- Upright side plate of a moving gantry, carrying the free end of a scoop's shaft.
- Datum: middle of the lower end, z up, x to the rear; thickness counted from the inner face.
- Foot: flat block with M4 clearance holes at x = ±11 and a 3 mm dowel, 6 mm proud, at x = 0, all 4 mm from the inner face.
- Shaft: at z = 101, in a ball bearing 10 x 19 x 5 let in from outside; a 12 mm shaft shoulder comes from inside. The outer ring must not be squeezed.
- Backstop: hooks round the rear edge at z = 58 with one M4 screw. It pulls forward-to-rear with 27 N, or 81 N in a jam, 22 mm inside the plate's middle.
- Switch mount: outer face, two M4 screws at x = 10, z = 49 and 79.
- Shaft load: 12 N, in a jam 36 N.
- One a year.

The shaft's height and squareness come from this plate, so it is metal: 40 x 8 mm flat bar in aluminium 6061-T6, sawn to 120 mm, with the lower end milled square to stand on the foot.

The bearing seat is 19.02 mm wide and 5 mm deep, cut from outside. The ring is bonded in, which avoids squeezing it. The bore goes on at 15 mm, leaving a 3 mm shoulder behind the ring and room for the shaft's 12 mm body. 

Two M4 threads in the lower edge, 9 mm deep, hold the plate down. A 3.1 mm hole between them finds the dowel. The rear edge has one more M4 thread at 58 mm for the backstop. Levered on the plate's outer corner, 81 N pulls this screw with 81 x 26 / 4 = 530 N, which aluminium bears. The switch's two threads pass through the face, the nearer one about 5 mm clear of that edge hole.

The part in CadQuery (millimetres):

```python
"""Idler plate, drawn lying on its inner face: x to the rear, y up from the lower end (the brief's z), z outward through the thickness."""

import math
import cadquery as cq

SENSOR_PITCH = 30
BAR_W, BAR_T = 40, 8  # flat bar, width and thickness
PLATE_Z = 57
PLATE_H = 120
DOWEL_SLIP = 3.1
DOWEL_DEEP = 8
FOOT_PITCH = (22, 12)
SHAFT_Z = 158
BEARING_D, SEAT_DEEP, SEAT_BORE, LEAD_IN = 19, 5, 15, 0.4  # bearing 6800
SEAT_D = BEARING_D + 0.02  # G7 and bonded, since two tight rings would close the bearing's play
BACKSTOP_Z = 115
FLAG_AT = (-10, -37)
TAP = {3: 2.5, 4: 3.3}  # tapping drills
EDGE_TAP, EDGE_DRILL = 9, 12  # blind M4 in the side plates' edges
POINT = math.tan(math.radians(31))  # depth of a drill's point by its radius


def at(origin, z):
    return cq.Location(cq.Plane(origin=origin, normal=z))


def drilled(d, deep):
    """The room that a twist drill leaves, from z = 0 down."""
    outline = [(0, 0), (d / 2, 0), (d / 2, -deep), (0, -deep - d / 2 * POINT)]
    return cq.Workplane("XZ").polyline(outline).close().revolve(360, (0, 0), (0, 1))


SEAT_Y = SHAFT_Z - PLATE_Z
IDLER_TAPS = [
    *[((a * FOOT_PITCH[0] / 2, 0, BAR_T / 2), (0, 1, 0)) for a in (-1, 1)],
    ((BAR_W / 2, BACKSTOP_Z - PLATE_Z, BAR_T / 2), (-1, 0, 0)),
]  # M4 in the edges: mouth and way
SWITCH_TAPS = [(-FLAG_AT[0], SEAT_Y + FLAG_AT[1] + a * SENSOR_PITCH / 2) for a in (-1, 1)]


def side_plate(taps):
    """Its milled lower end stands on the foot block, over a dowel."""
    plate = (
        cq.Workplane("XY")
        .box(BAR_W, PLATE_H, BAR_T, centered=(True, False, False))
        .faces(">Z")
        .workplane(origin=(0, SEAT_Y, BAR_T))
        .cboreHole(SEAT_BORE, SEAT_D, SEAT_DEEP)  # bearing 6800
        .faces(">Z")
        .edges("%CIRCLE")
        .chamfer(LEAD_IN)
    )
    tapped = drilled(TAP[4], EDGE_DRILL).union(cq.Workplane("XY").circle(2).extrude(-EDGE_TAP))  # M4
    for mouth, way in taps:
        plate = plate.cut(tapped.val().moved(at(mouth, cq.Vector(way) * -1)))
    dowel = drilled(DOWEL_SLIP, DOWEL_DEEP)
    return plate.cut(dowel.val().moved(at((0, 0, BAR_T / 2), (0, -1, 0))))


result = (
    side_plate(IDLER_TAPS)
    .faces(">Z")
    .workplane(origin=(0, 0, BAR_T))
    .pushPoints(SWITCH_TAPS)
    .hole(4)  # M4
)
```
